A tabletop robot arm stands on this part and is bolted to the bench through it. The datum is the arm's vertical axis, with x forward.

- Bench: four M5 bolts on a 70 mm square, centred at x = -3 mm.
- Above: a round column with a 67.56 mm foot, which must stand centred. It has six M3 threads on a 31 mm radius, from 30° in steps of 60°.
- Behind: an upright panel, 5 mm thick, with two M3 threads in its lower edge at x = -46.3, y = ±17 mm.
- A plastic housing rests on top. It is 72.8 mm across in front, and 59 mm wide where it ends at x = -51.8.

The underside must lie flat on the bench. The arm tilts the column with up to 41.6 N m, in any direction, and the drive inside the column twists it about the vertical axis with up to 41.6 N m. The foot may take 110 x 100 mm of the bench. Use is indoors, at 2,000 a year.

A flat plate does the job: 6061-T6, 95 x 80 x 4 mm, laser-cut, with seat and holes milled and the whole anodised. It reaches back to x = -53, just past the housing, and sideways to 40 mm, which leaves 2.3 mm of metal outside each bolt hole.

The column drops into a round seat 67.6 mm across and 0.5 mm deep. The seat centres it, so the screws only have to clamp. Their friction also holds the twist: tightened to 1.2 N m, each pulls about 1.2 / (0.2 × 0.003) = 2000 N, and at a friction coefficient of 0.15 the six hold 6 × 2000 × 0.15 × 0.031 = 56 N m, against 41.6 N m.

All eight M3 screws come from below and are countersunk, so the underside stays flat. Each head sinks 1.7 mm. Under the column 3.5 mm of plate remains, so 1.8 mm of straight hole lies above the cone.

The bolt holes are 5.4 mm. At 41.6 N m the two bolts on the lifting side take about 41.6 / (2 × 0.070) = 300 N each, and a column screw at most 2 × 41.6 / (6 × 0.031) = 450 N.

The part in CadQuery (millimetres):

```python
"""Base plate."""

import cadquery as cq

CLEAR = {3: 3.4}
SUNK_HEAD = 2.24  # ISO 10642, times the thread's diameter
PLATE = (95, 80, 4)
PLATE_X, BOLT_X, BOLT_SQUARE, BOLT_HOLE = -5.5, -3, 70, 5.4
COLUMN_FOOT_R = 33.8
COLUMN_SCREW_R = 31
COLUMN_SEAT = 0.5
PANEL = (40, 71, 5)
PANEL_X = -48.8

PANEL_FEET = [(PANEL_X + PANEL[2] / 2, y) for y in (-17, 17)]

top = cq.Workplane("XY", origin=(0, 0, PLATE[2]))
underside = cq.Workplane(cq.Plane(origin=(0, 0, 0), xDir=(1, 0, 0), normal=(0, 0, -1)))

plate = (
    cq.Workplane("XY")
    .center(PLATE_X, 0)
    .box(*PLATE, centered=(True, True, False))
    .edges("|Z")
    .fillet(4)
)

plate = plate.copyWorkplane(top).circle(COLUMN_FOOT_R).cutBlind(-COLUMN_SEAT)

# four M5 on a 70 mm square
plate = (
    plate.copyWorkplane(top)
    .center(BOLT_X, 0)
    .rarray(BOLT_SQUARE, BOLT_SQUARE, 2, 2)
    .hole(BOLT_HOLE)
)

# countersunk M3 from below, for the column and the panel
plate = (
    plate.copyWorkplane(underside)
    .polarArray(COLUMN_SCREW_R, 30, 360, 6)
    .cskHole(CLEAR[3], SUNK_HEAD * 3, 90)
)
plate = (
    plate.copyWorkplane(underside)
    .pushPoints(PANEL_FEET)
    .cskHole(CLEAR[3], SUNK_HEAD * 3, 90)
)

result = plate
```
